A pair of road wheels on a tracked robot rocks on a steel journal, and I need the bearing between the two.

The journal is 24.92 mm in diameter. It runs into a 34 mm shoulder with a 2.5 mm fillet. The rocking arm is aluminium, with a 29 mm bore 57.5 mm long through a hub 38 mm across. The hub's end face stands 3.4 mm from the journal's shoulder, and the arm may push sideways against that shoulder when the robot turns.

The arm rocks slowly through 12°, between two stops. They meet a tongue on the arm, 41 mm below the journal's axis and 11 mm beyond the hub's end on the shoulder's side. The wheels sit 93.5 mm ahead of the journal and behind it. If one corner takes the robot's whole weight, the journal carries 3.5 kN, in a plane 12 mm in from the hub's far end. If one wheel alone takes it, the journal also carries the push of a stop, 3.5 × 93.5 / 41 = 8 kN fore and aft. It works in dirt and hose water from -30 to +40 °C, and nobody will grease it often. Twenty a year.

Slow rocking under load suits a plain bush better than rolling bearings, which would wear in one spot. I turn it from phosphor bronze, which tolerates grit and scant grease. Spread evenly over 25 × 58 mm, 3.5 kN is 2.4 MPa. The load sits 17 mm off the middle, so only the last 36 mm bears, and the far edge sees about 8 MPa, still low for bronze.

The push of a stop is harder on it. It acts 39.5 mm off the middle, beyond the bush, so the journal bears on opposite sides at the two ends. The edge by the shoulder then sees 8000 / (25 × 58) × (1 + 6 × 39.5 / 58) = 28 MPa, and more until it has bedded in, as the play shortens the contact. That is too much for steady rocking, but well under the bronze's yield of some 150 MPa, and the bush can take it as a rare load.

The outside is 0.06 mm larger than the 29 mm bore, so it presses in and stays. Pressing closes the inside a little, so the 25 mm bore is reamed again afterwards. That leaves the journal 0.08 mm of play.

Sideways thrust needs bronze too, or the aluminium hub would rub on the steel shoulder. A flange 3 mm thick and 38 mm across does that and leaves a 0.4 mm gap to the shoulder. The mouth of the bore has a 2.5 mm chamfer. Without it the edge would ride up on the journal's fillet before the flange met the shoulder.

The model, in CadQuery:

```python
"""Bogie bush, reamed again once it is pressed in.

Heights run along the journal, away from its shoulder, and start at the plane of the wheels' load; the shoulder lies at -48.9.
"""

import cadquery as cq

PRESS = 0.03  # on the radius of a bush or plug that is pressed in
LEAD_IN = 0.5

JOURNAL_R = 12.5
JOURNAL_FILLET = 2.5
BUSH_R = 14.5
BOGIE_HUB = (-45.5, 12)
BUSH_FLANGE_T = 3
BOGIE_HUB_R = 19

(back, front), r = BOGIE_HUB, BUSH_R + PRESS
face = back - BUSH_FLANGE_T

result = (
    cq.Workplane("XZ")
    .moveTo(JOURNAL_R, face + JOURNAL_FILLET)
    .lineTo(JOURNAL_R + JOURNAL_FILLET, face)
    .lineTo(BOGIE_HUB_R - LEAD_IN, face)
    .lineTo(BOGIE_HUB_R, face + LEAD_IN)
    .lineTo(BOGIE_HUB_R, back)
    .lineTo(r, back)
    .lineTo(r, front - LEAD_IN)
    .lineTo(r - LEAD_IN, front)
    .lineTo(JOURNAL_R, front)
    .close()
    .revolve(360, (0, 0, 0), (0, 1, 0))
)
```
